We want one reduction gear that serves at two places in a toy's gear train, 3:1 each time.

All sizes are in mm, from the gear's back face along its pin.

- It turns on a fixed steel pin of 1.0 diameter, between thrust faces 4.4 apart.
- It is driven, near its back face, by an 8-tooth pinion of module 0.3, tip diameter 3.2, at 4.85 centres.
- It drives a 24-tooth wheel of module 0.3, tip diameter 7.7, also at 4.85 centres and 90° round from the driver. That wheel lies from 1.65 to 2.85 at the first place, and from 1.65 to 4.05 at the second.

Speeds are 2,200 and 740 rpm, greased. The worst load is at the second place: a hand scrubbing the toy's wheel puts 9.3 mN m on this gear.

There are four in each toy, which makes 800,000 a year.

Making both places take the same gear means one mould for all 800,000, so the pinion is long enough for the wider of the two driven wheels.

A 24-tooth wheel, 1.2 mm wide, carries an 8-tooth pinion that runs on to 4.1 mm. This leaves 0.3 mm of end play. The next wheel starts 0.45 mm beyond this one's face, so the two can overlap without rubbing.

The scrubbing hand puts 9.3 / 1.2 = 7.8 N on the pinion's teeth. With only 8 teeth they would be badly undercut, so the pinion's profile is shifted outward and the wheel's inward by the same amount. The roots are flared as well, for strength.

The bore is 1.05 mm and leaves 0.4 mm of wall under the pinion's roots. PA6 fills that section when moulded through a pin gate. The pinion's free end is chamfered 0.2 mm so that the next wheel slides into mesh at assembly.

The part in FreeCAD (millimetres):

```python
"""Compound spur."""

import FreeCAD as App
import Part
from FreeCAD import Vector
from math import acos, cos, pi, radians, sin, tan

DRAFT = 0.6
MODULE = 0.3
PINION_TEETH = 8
WHEEL_TEETH = 24
SHIFT = 0.35
PINION_TIP_R = 1.6
WHEEL_TIP_R = 3.85
PRESSURE, PINION_FLARE, WHEEL_FLARE, TOOTH_LEAD = radians(20), 0.04, 0.07, 0.2
PIN_D = 1
PIN_PLAY = 0.05
GEAR_FACE = 1.2
SPUR_L = 4.1


def post(x, y, z0, z1, d, taper=DRAFT):
    """A round boss or core pin, d across at z0, that narrows toward z1 by its draft."""
    foot, axis, high = Vector(x, y, z0), Vector(0, 0, 1 if z1 > z0 else -1), abs(z1 - z0)
    if taper:
        return Part.makeCone(d / 2, d / 2 - high * tan(radians(taper)), high, foot, axis)
    return Part.makeCylinder(d / 2, high, foot, axis)


def bore(x, y, z0, z1, d, lead=0.3, taper=0):
    """A cored hole from its mouth at z0 to z1, with a lead-in."""
    return post(x, y, z0, z1, d, taper).fuse(post(x, y, z0, z0 + (lead if z1 > z0 else -lead), d + 1.5 * lead, 45))


def half_tooth(teeth, r):
    """Half the angle that an involute tooth fills at the radius r; the pinions are shifted out and the wheels in."""
    shift, pitch = SHIFT if teeth == PINION_TEETH else -SHIFT, MODULE * teeth / 2
    involute = lambda a: tan(a) - a
    return MODULE * (pi / 2 + 2 * shift * tan(PRESSURE)) / (2 * pitch) + involute(PRESSURE) - involute(acos(min(pitch * cos(PRESSURE) / r, 1)))


def spline(points):
    curve = Part.BSplineCurve()
    curve.interpolate(points)
    return curve.toShape()


def gear_outline(teeth, turn=0.0):
    """Involute teeth of 20 degrees, flared below the base circle."""
    shift, tip, flare = (SHIFT, PINION_TIP_R, PINION_FLARE) if teeth == PINION_TEETH else (-SHIFT, WHEEL_TIP_R, WHEEL_FLARE)
    pitch = MODULE * teeth / 2
    base, root = pitch * cos(PRESSURE), pitch - MODULE * (1.25 - shift)
    half = lambda r: half_tooth(teeth, r) + flare * (max(base - r, 0) / (base - root)) ** 2 / r
    point = lambda r, a: Vector(r * cos(a), r * sin(a), 0)
    flank, edges = [root, (root + base) / 2, base, (2 * base + tip) / 3, (base + 2 * tip) / 3, tip], []
    for k in range(teeth):
        a, step = radians(turn) + 2 * pi * k / teeth, 2 * pi / teeth
        edges += [spline([point(r, a - half(r)) for r in flank]),
                  Part.Arc(point(tip, a - half(tip)), point(tip, a), point(tip, a + half(tip))).toShape(),
                  spline([point(r, a + half(r)) for r in flank[::-1]]),
                  Part.Arc(point(root, a + half(root)), point(root, a + step / 2), point(root, a + step - half(root))).toShape()]
    return Part.Face(Part.Wire(edges))


def pinion_outline():
    return gear_outline(PINION_TEETH, 180 / PINION_TEETH)


def led_in_pinion(length):
    """A pinion whose teeth are chamfered at the end that the next wheel slides over."""
    return pinion_outline().extrude(Vector(0, 0, length)).common(post(0, 0, length, 0, 2 * (PINION_TIP_R - TOOTH_LEAD), -45))


# 24 teeth and a pinion of 8, free on its pin
gear = gear_outline(WHEEL_TEETH).extrude(Vector(0, 0, GEAR_FACE))
gear = gear.fuse(led_in_pinion(SPUR_L)).removeSplitter()
gear = gear.cut(bore(0, 0, 0, SPUR_L, PIN_D + PIN_PLAY))

result = gear
Part.show(result)
```
